A robot's control cabinet needs a mount for a 35 mm DIN rail between two posts of its steel frame.
- Datum: the plane of the rail's back. The posts are 30 mm square tubes with 2 mm walls, 218 mm apart between inner faces; their front faces lie 20 mm behind the datum.
- The rail takes two M4 screws 184 mm apart, put in from behind the vehicle.
- Rail and devices weigh 1.2 kg. They must survive driving shocks and the push of a hand wiring them.
- Only 20 mm is free ahead of the datum, where a sloping outer skin passes.
- It stays in the frame for life. We need 100 a year.

The rail sits 20 mm ahead of the posts, so a flat strip won't reach. I use a shallow channel of 4 mm S235, laser cut and bent twice, then welded in with the rest of the frame.

The web is 50 mm high and takes the rail on its rear face, so only its own 4 mm stand in the 20 mm ahead. Its two legs turn rearward and measure 218 mm over their outer faces, to fit between the posts. They end 40 mm behind the rail's plane and so lie against each post for 20 mm, which gives room for a fillet weld.

The load is small. The thickness comes from the threads: 4 mm holds nearly six turns of M4, so the rail needs no nuts behind a web that nobody can reach once the skin is on.

The model, in CadQuery:

```python
"""Rail carrier, drawn where it stands in the vehicle: x runs across it, its front is -y, z is up.
The rail's back lies at y = 260, and its middle at z = 560."""

import cadquery as cq

SIDES = (1, -1)
LENGTH = 800
HALF_L = LENGTH / 2
POST_X = 124
SKIN_T = 1.5
TUBE = 30
PEDESTAL_POST_YS = (295, HALF_L - SKIN_T - TUBE / 2)
DIN_Y = 260
DIN_Z = 560
CARRIER_H = 50
FRAME_SHEET_T = 4

CROSS_TUBE = 2 * POST_X - TUBE
DIN_SCREW_X = 92
DIN_SCREW_M = 4

t = FRAME_SHEET_T
leg_end = PEDESTAL_POST_YS[0] + 5

# The channel's inside, with the inner bend radius equal to the sheet thickness
inside = (
    cq.Workplane("XY", origin=(0, DIN_Y, DIN_Z))
    .box(CROSS_TUBE - 2 * t, leg_end - DIN_Y, CARRIER_H, centered=(True, False, True))
    .edges("|Z and <Y")
    .fillet(t)
)

# Threads for the rail's screws, at their nominal diameter
threads = (
    cq.Workplane("XZ", origin=(0, DIN_Y, DIN_Z))
    .pushPoints([(s * DIN_SCREW_X, 0) for s in SIDES])
    .circle(DIN_SCREW_M / 2)
    .extrude(t)
)

carrier = (
    cq.Workplane("XY", origin=(0, DIN_Y - t, DIN_Z))
    .box(CROSS_TUBE, leg_end - DIN_Y + t, CARRIER_H, centered=(True, False, True))
    .edges("|Z and <Y")
    .fillet(2 * t)
    .cut(inside)
    .cut(threads)
)

result = carrier
```
